Stacked drive trays leave gaps round their front covers through which radio noise escapes, and this part bridges them and earths each tray to its bay. It sits between a flat steel wall and the cover's rear face; from the tray's centreline and the drive's base, the cover spans x = -53 to 54.5 and z = 0.1 to 25.4, the bay's walls are at x = -54 and 55.75, and trays repeat every 28 mm. The next drive's base passes at z = 28. Two pivot ears, 9.7 mm wide and 1 mm thick, come through from x = -50.7 to -41 with their undersides at z = 2.3 and 22.3; further forward the upper one steps down by 1.3 mm, and this part has to pass over that step as it goes on from the front. Light pipes pass the right edge between z = 11.5 and 16.7. The wall's 54 hexagonal air holes and four 2.1 mm rivet holes must stay open. The cover is pushed on from the front afterwards; 200,000 a year.

Contact has to survive stacking tolerances, so the edges are springs. A finger is clamped at its root and rests at its tip, so hard stainless 301, 0.1 mm thick, would strain by 10.3 x 0.8 x 0.1 / 12.6² = 0.52% if the finger gave the full 0.8 mm. That is about 985 MPa, at the yield point of full-hard strip. But the next tray's sprung land is as thin and as long, and gives nearly half. The finger is left with some 0.45 mm, which is 0.29% or about 555 MPa, and springs back.

Twelve fingers arch over the cover's roof to z = 27.5, which leaves 0.5 mm under the next drive. Below the cover a broad sprung land reaches z = -1.3. The tray above has its land at 28 - 1.3 = 26.7, so land and fingers press together by 0.8 mm. Two fingers at each end touch the bay's walls.

Every finger rests on the cover near its tip, and the tips are flared so that the cover slides in under them. One progressive die pierces the air holes, rivet holes and ear slots and forms each row from its tips inward. The right edge is notched for the light pipes.

The model, in CadQuery:

```python
"""EMI shield."""

from math import copysign, cos, radians, sin
import cadquery as cq

WALL_T = 1
RIVET_HOLE = 2.1
LEFT_RIVETS, RIGHT_RIVETS = [(-48.5, 7.5), (-47.5, 18.7)], [(48, 5), (48, 14.5)]
FOIL, FOIL_R = 0.1, 0.4  # the shield's strip and inner bend radius
X0 = -53
X1 = 54.5
Z0 = FOIL
Z1 = 25.4
BACK = -WALL_T - FOIL
VENT_D, VENT_PITCH, VENT_X, VENT_Z, VENT_COLUMNS = 5, 6.2, -35.6, 12.8, 13
VENTS = [(VENT_X + (column + row % 2 / 2) * VENT_PITCH, VENT_Z + (row - 1.5) * VENT_PITCH * cos(radians(30)))
         for row, first in enumerate((0, -1, -1, 0)) for column in range(first, VENT_COLUMNS)]
VENT_R = VENT_D / 2 / cos(radians(30))
VENT = [(VENT_R * cos(radians(a)), VENT_R * sin(radians(a)), 0.5) for a in range(30, 360, 60)]
PIPE_GATE_Z = (10.9, 17.3)
PIVOT = (-47.5, -24)
WALL_X = (X0, 52)
EAR_Z = (2.3, 23.3)
EAR_R = 3.2
EAR_X = -41
EAR_DROP = 1.3
FINGER_W, FINGER_PITCH, GROUP_X, GROUP_PITCH, ROW_ENDS = 6.3, 7.5, -43.7, 24.2, (-49.5, 52)
FINGERS = [[x, x + FINGER_W] for x in (GROUP_X + g * GROUP_PITCH + k * FINGER_PITCH for g in range(4) for k in range(3))]
FINGERS[0][0], FINGERS[-1][1] = ROW_ENDS
FOIL_Y = BACK + FOIL / 2
FINGER_LINE = [(FOIL_Y, Z1 - 1), (FOIL_Y, Z1 + 0.5), (-7.5, Z1 + 2.15, 3), (-11, Z1 + 1.3), (-13.6, Z1 - 0.21, 1), (-14.8, Z1 + 0.45)]
SIDE_LINE = [(-1, FOIL_Y), (0.7, FOIL_Y, 0.7), (1.8, -9, 6), (-0.17, -14.4, 1), (0.35, -15.5)]  # out from the bezel's side, y; the bay presses the crown in by 0.5 to 0.7
SIDE_FINGERS = [(3.5, 7), (20.5, 24)]
LAND_X, LAND_DROP = (-39, 51), 1.3  # a sprung land under the bezel and the next tray's fingers give 0.8 together; the drive passes 0.5 above those fingers
LAND_LINE = [(FOIL_Y, 2), (FOIL_Y, -0.5), (-4.5, FOIL / 2 - LAND_DROP, 2), (-10, FOIL / 2 - LAND_DROP, 2), (-13.6, Z0 + 0.19, 1), (-14.8, Z0 - 0.45)]
SHIELD = [(X0, Z0), (X1, Z0), (X1, PIPE_GATE_Z[0]), (WALL_X[1], PIPE_GATE_Z[0]), (WALL_X[1], PIPE_GATE_Z[1]), (X1, PIPE_GATE_Z[1]), (X1, Z1), (X0, Z1)]
EAR_SLOT = (EAR_X - PIVOT[0] + EAR_R + 0.6, WALL_T + EAR_DROP + 0.5)
EAR_SLOTS = [((EAR_X + PIVOT[0] - EAR_R) / 2, z + way * (EAR_SLOT[1] / 2 - 0.3)) for z, way in zip(EAR_Z, (1, -1))]


def rounded(points):
    """A polygon; a point's third number rounds that corner."""
    shape = cq.Sketch().polygon([p[:2] for p in points] + [points[0][:2]])
    for x, y, *radius in points:
        if radius:
            corner = cq.selectors.NearestToPointSelector((x, y, 0))
            shape = shape.reset().vertices(corner).fillet(radius[0])
    return shape.reset()


def strip(points, thickness, inner):
    """The section of a bent strip, from the corners of its middle line; a point's third number is a radius of its own."""
    corners = [cq.Vector(*p[:2]) for p in points]
    ways = [(b - a).normalized() for a, b in zip(corners, corners[1:])]
    left, right = [], []
    for (x, y, *radius), before, after in zip(points, ways[:1] + ways, ways + ways[-1:]):
        turn = before.cross(after).z
        middle = radius[0] if radius else inner + thickness / 2
        for side, outline in ((1, left), (-1, right)):
            reach = side * thickness / 2 / (1 + before.dot(after))
            bend = [middle - copysign(thickness / 2, side * turn)] if abs(turn) > 1e-9 else []
            outline.append((x - (before.y + after.y) * reach, y + (before.x + after.x) * reach, *bend))
    return rounded(right + left[::-1])


def across(y):
    """The workplane at y, drawn on in x and z; it faces the front."""
    return cq.Workplane("XZ", origin=(0, y, 0))


shield = across(-WALL_T).polyline(SHIELD).close().extrude(FOIL)

for line, spans in ((FINGER_LINE, FINGERS), (LAND_LINE, [LAND_X])):
    section = strip(line, FOIL, FOIL_R)
    for left, right in spans:
        shield = shield.union(
            cq.Workplane("YZ", origin=(left, 0, 0)).placeSketch(section).extrude(right - left)
        )

for side, way in ((X0, -1), (X1, 1)):
    section = strip([(side + way * out, *rest) for out, *rest in SIDE_LINE], FOIL, FOIL_R)
    for low, high in SIDE_FINGERS:
        shield = shield.union(
            cq.Workplane("XY", origin=(0, 0, low)).placeSketch(section).extrude(high - low)
        )

vent = cq.Workplane("XY").placeSketch(rounded(VENT)).extrude(FOIL).val()
vents = across(-WALL_T).pushPoints(VENTS).eachpoint(lambda loc: vent.moved(loc), True)
rivet_holes = across(-WALL_T).pushPoints(LEFT_RIVETS + RIGHT_RIVETS).circle(RIVET_HOLE / 2).extrude(FOIL)
ear_slots = across(-WALL_T).pushPoints(EAR_SLOTS).rect(*EAR_SLOT).extrude(FOIL)

result = shield.cut(vents).cut(rivet_holes).cut(ear_slots)
```
